- The front bearing plate of a gauge's movement; a rear plate 5.5 mm behind it carries the other bearings.
- Datum: the pointer spindle's axis, with x along the line of the two shafts.
- Spindle: 1.46 mm journal at (0, 0).
- Sector arbor: 0.96 mm pivot at (-13.5, 0). The gears need this distance held closely.
- Two posts at (-6.8, 7.5) and (-6.8, -7.5): 3 mm shoulders behind the plate, 1.96 mm tails through it, closed over its front.
- Room in front: the pointer's hub turns 2.05 mm from the plate's back face.
- Loads are tiny, but the shafts must turn freely without oil.
- 20,000 a year.

Four holes settle the plate. Its outline is the four-sided figure through their centres, grown by 2.5 mm with round corners, so there is no idle metal. That leaves 1.5 mm round the post holes, nearly two thicknesses, enough to punch cleanly and to take the closing of the tails.

The sheet is 0.8 mm C260 brass. It gives the pivots enough bearing length and leaves 1.25 mm to the hub. Brass also runs dry against harder shafts.

The bearings are 1.5 and 1 mm, each with 0.04 mm of play; the post holes are 2 mm. A compound die cuts outline and holes in one stroke, with the holes under size. They are then reamed in one jig, because a punched edge is too rough for a pivot and the 13.5 mm between gear centres sets the mesh.

CAD program (CadQuery, mm):

```python
"""Front plate."""

import cadquery as cq

MODULE = 0.3
PINION_TEETH = 10
WHEEL_TEETH = 80
PLATE_T = 0.8
PLATE_RIM = 2.5
POST_AT = (-6.8, 7.5)
POST_HOLE = 2
PIVOT_D = 1
SPINDLE_D = 1.5
ARBOR_AT = (-MODULE * (PINION_TEETH + WHEEL_TEETH) / 2, 0)
POSTS = [(POST_AT[0], side * POST_AT[1]) for side in (1, -1)]

plate = (
    cq.Workplane("XY")
    .polyline([(0, 0), POSTS[0], ARBOR_AT, POSTS[1]])
    .close()
    .offset2D(PLATE_RIM, "arc")
    .extrude(PLATE_T)
)

for points, diameter in [([(0, 0)], SPINDLE_D), ([ARBOR_AT], PIVOT_D), (POSTS, POST_HOLE)]:
    plate = (
        plate.faces(">Z")
        .workplane(origin=(0, 0, 0))
        .pushPoints(points)
        .hole(diameter)
    )

result = plate
```
